A 4.8 kg generator must move along a mower's deck to tension its belt, 20 mm forward of its normal place to take the belt and 12 mm rearward as it stretches, and then be clamped from above. With its axis as datum, it has four M8 threads on a 96 mm square and a shaft that points down through the deck, 20 mm thick there and 16 mm at its pulley; the deck has M6 threads at 77 mm to each side and 46 mm ahead and behind, and two nuts of 11 mm diameter stand up at 77 mm to each side, in line with the axis. Slots in the deck, 24 and 17 mm wide, let the shaft and the heads of the M8 bolts travel with the generator. A fixed rib 138 mm ahead can take the thrust of two M6 screws, 72 mm to each side and 19 mm above the deck, against a belt pull of 300 N. A cover's walls stand 140 mm to each side. Dust and vibration are constant; 400 a year.

The generator is bolted to a plate that slides, so its own feet never have to be loosened to tension the belt. The plate is 3 mm S235, 180 mm wide, laser-cut with all its slots.

Each slot has 32 mm of travel, set 4 mm to the rear of its thread or nut, because the slide moves 20 mm forward but only 12 mm back. Four slots of 6.6 mm take the clamp screws. Two of 12 mm run past the standing nuts, which would otherwise hold the plate off the deck. A 22 mm hole clears the shaft.

The front edge is folded up 28 mm as a flange for the two thrust screws, whose clinch nuts sit in 8.7 mm holes. Each takes 150 N, 16 mm above the plate; over a 48 mm width of flange that is about 33 MPa. The flange stands 112 mm ahead of the axis, 26 mm from the rib, so with the slide fully forward 6 mm remains, and 2 mm at the clinch nuts.

The model, in build123d:

```python
"""Generator slide. Origin on the generator's axis at the deck's top face, y to the rear. The outer slots take the clamp screws, and the middle ones clear the standing nuts."""

import math
from build123d import *

SIDES = (1, -1)  # left, right
CLEAR = {3: 3.4, 4: 4.5, 5: 5.5, 6: 6.6, 8: 9, 10: 11, 12: 13}  # clearance holes, ISO 273
CLINCH_HOLE = {4: 5.4, 5: 6.4, 6: 8.7}
SEAT_T = 3
GENERATOR_BOLTS = 96
BELT_SLACKEN, BELT_TAKE_UP = 20, 12  # the generator slides so far forward to take the belt, and so far back to tension it
SLIDE_X, SLIDE_Y, SLIDE_FLANGE, CLAMP_X, CLAMP_Y = 90, (-112, 76), 28, 77, 46  # the generator's slide, about its axis
JACK_X = 72
JACK_Z = 19


def outline(corners):
    """A face through corners (x, y); a third number rounds that corner."""
    points, stops = [Vector(*c[:2]) for c in corners], []
    for k, (corner, point) in enumerate(zip(corners, points)):
        radius = corner[2] if len(corner) > 2 else 0
        back, on = (points[k - 1] - point).normalized(), (points[(k + 1) % len(points)] - point).normalized()
        half = math.radians(back.get_angle(on)) / 2
        reach, sag = radius / math.tan(half), radius / math.sin(half) - radius
        stops.append((point + back * reach, point + (back + on).normalized() * sag, point + on * reach) if radius else (point,))
    edges = []
    for here, there in zip(stops, stops[1:] + stops[:1]):
        if len(here) > 1:
            edges.append(Edge.make_three_point_arc(*here))
        if (there[0] - here[-1]).length > 1e-6:
            edges.append(Edge.make_line(here[-1], there[0]))
    return Face(Wire(edges))


def bent_corners(path, thickness, radius):
    """The two faces of sheet that lies to the left of the path, as corners with their bend radii."""
    points = [Vector(*p[:2]) for p in path]
    ways = [(b - a).normalized() for a, b in zip(points, points[1:])]
    near, far = [], []
    for given, point, before, after in zip(path, points, ways[:1] + ways, ways + ways[-1:]):
        inside = given[2] if len(given) > 2 else radius
        shift = Vector(-before.Y - after.Y, before.X + after.X) * (thickness / (1 + before.dot(after)))
        turn = before.cross(after).Z
        radii = (0, 0) if abs(turn) < 1e-9 else (inside + thickness, inside) if turn > 0 else (inside, inside + thickness)
        near.append((point.X, point.Y, radii[0]))
        far.append((point.X + shift.X, point.Y + shift.Y, radii[1]))
    return near, far


def bent(path, thickness, radius):
    """The section of bent sheet; radius is the inside one."""
    near, far = bent_corners(path, thickness, radius)
    return outline(near + far[::-1])


BELT_TRAVEL, BELT_MIDWAY = BELT_SLACKEN + BELT_TAKE_UP, (BELT_TAKE_UP - BELT_SLACKEN) / 2
GENERATOR_HOLES = [(a * GENERATOR_BOLTS / 2, b * GENERATOR_BOLTS / 2) for a in SIDES for b in SIDES]

with BuildPart() as slide:
    with BuildSketch(Plane.YZ):
        add(bent([(SLIDE_Y[0], SLIDE_FLANGE), (SLIDE_Y[0], 0), (SLIDE_Y[1], 0)], SEAT_T, SEAT_T))
    extrude(amount=SLIDE_X, both=True)
    fillet(slide.edges().filter_by(Axis.Z).group_by(Axis.Y)[-1] + slide.edges().filter_by(Axis.Y).group_by(Axis.Z)[-1], 6)
    with BuildSketch():
        Circle(11)
        with Locations(*GENERATOR_HOLES):
            Circle(CLEAR[8] / 2)
        with Locations((0, -BELT_MIDWAY)):
            with GridLocations(2 * CLAMP_X, 2 * CLAMP_Y, 2, 2):
                SlotCenterToCenter(BELT_TRAVEL, CLEAR[6], rotation=90)
            with GridLocations(2 * CLAMP_X, 0, 2, 1):
                SlotCenterToCenter(BELT_TRAVEL, 12, rotation=90)
    extrude(amount=SEAT_T, mode=Mode.SUBTRACT)
    with Locations(Plane.XZ.offset(-SLIDE_Y[0])), Locations(*[(side * JACK_X, JACK_Z) for side in SIDES]):
        Hole(CLINCH_HOLE[6] / 2, depth=SEAT_T)

result = slide.part
```
